On each side of the robot the wheel's shaft also lifts an arm, through a push rod that stands on this part.

Distances outward are from mid-width. The shaft is a 3 mm steel hexagon. The gearbox's boss ends at 26.5 mm and the wheel's hub, 6.9 mm across, begins at 43.4 mm; the part has to stay between them by itself. The rod's foot lies between 35 and 43 mm. Its underside must rise and fall once a turn, from 3 to 12 mm above the shaft's axis. The deck's edge is at 34.5 mm, 9.5 mm above the axis and higher.

The rod presses with about 1 N. If a pupil holds the arm down, the shaft can put its whole 260 N mm into the part. About 100 rpm, dry, indoors. Two a robot, 40,000 a year.

A rise from 3 to 12 mm fixes the form: a disc of 15 mm whose centre lies 4.5 mm off the shaft.

PA6 runs dry against a plastic foot and bears the hexagon's corners. The hexagon seat is 3.06 mm across flats, so the part slips on by hand, and it is 9 mm long to spread the stall torque.

The disc fills 35.6 to 43.4 mm, clear of the deck and under nearly all of the foot. From it a sleeve 5.8 mm across reaches in to 26.8 mm. Gearbox and wheel hub then trap the part with 0.3 mm of play, and no screw is needed.

The disc is hollowed from the wheel's side to walls of 1.6 mm, which avoids sink marks on the track. The mould parts at 37.5 mm, where the rod's load is carried, and the draft falls away to both sides.

The hexagon seat's lead-in is only 0.1 mm, which makes it 3.73 mm across its corners. The bore that leads to it has narrowed to 3.81 mm there, so the core pin draws out freely. A lead-in of 0.3 mm would be 4.13 mm across, and six corners would catch the pin by 0.16 mm each.

The part in CadQuery (millimetres):

```python
"""Eccentric. z outward from the plane in which it carries the rod's shoe; the lobe hangs down."""

import math
import cadquery as cq

DRAFT = 1
FINE_DRAFT = 0.6
WALL = 1.6
HEX_PLAY = 0.06
LEAD_IN = 0.3
SEAT_LEAD_IN = 0.1  # of the hexagon seat: its corners stay within the bore, so that the core pin draws out
THROW = 4.5
DECK_W = 69
FRAME_Y = DECK_W / 2
ROD_GAP = 0.5
ROD_T = 5
CAM_D, CAM_Y, CAM_T, CAM_GRIP, CAM_SLEEVE, CAM_SLEEVE_Y = 15, 35.6, 7.8, 9, 5.8, 26.8  # it slips on, between the gear case's boss and the wheel's hub
HEX = 3


def boss(y, d, root, tip, draft=DRAFT):
    """Round boss or cored hole along z that narrows from root to tip."""
    length = abs(tip - root)
    return cq.Workplane(
        obj=cq.Solid.makeCone(
            d / 2,
            d / 2 - length * math.tan(math.radians(draft)),
            length,
            cq.Vector(0, y, root),
            cq.Vector(0, 0, tip - root),
        )
    )


def bore(mouth, d, depth, draft=0):
    """Hole with a lead-in at the mouth."""
    end_radius = d / 2 - (depth - LEAD_IN) * math.tan(math.radians(draft))
    return (
        cq.Workplane("XZ", origin=(0, 0, mouth))
        .polyline([(0, 0), (d / 2 + LEAD_IN, 0), (d / 2, LEAD_IN), (end_radius, depth), (0, depth)])
        .close()
        .revolve(360, (0, 0, 0), (0, 1, 0))
    )


ROD_Y = FRAME_Y + ROD_GAP  # inner face of a rod
CAM_SEAM_Y = ROD_Y + ROD_T / 2

outer, inner = CAM_Y + CAM_T - CAM_SEAM_Y, CAM_Y - CAM_SEAM_Y
mouth, start = CAM_SLEEVE_Y - CAM_SEAM_Y, outer - CAM_GRIP

cam = (
    boss(-THROW, CAM_D, 0, outer)
    .union(boss(-THROW, CAM_D, 0, inner))
    .cut(boss(-THROW, CAM_D - 2 * WALL, outer, inner + WALL))
    .union(boss(0, CAM_SLEEVE, inner + WALL, outer))
    .union(boss(0, CAM_SLEEVE + 0.1, inner, mouth, FINE_DRAFT))
)

# A seat for the output shaft, reached through a drafted bore
corners = HEX / math.cos(math.pi / 6)
seat_corners = 2 * (HEX + HEX_PLAY) / math.sqrt(3)
seat = cq.Workplane("XY", origin=(0, 0, start)).polygon(6, seat_corners).extrude(outer - start)
lead_in = (
    cq.Workplane("XY", origin=(0, 0, start))
    .polygon(6, seat_corners + 2 * SEAT_LEAD_IN)
    .workplane(offset=SEAT_LEAD_IN)
    .polygon(6, seat_corners)
    .loft(ruled=True)
)
cam = cam.cut(bore(mouth, corners + 0.5, start - mouth, FINE_DRAFT)).cut(seat).cut(lead_in)

result = cam
```
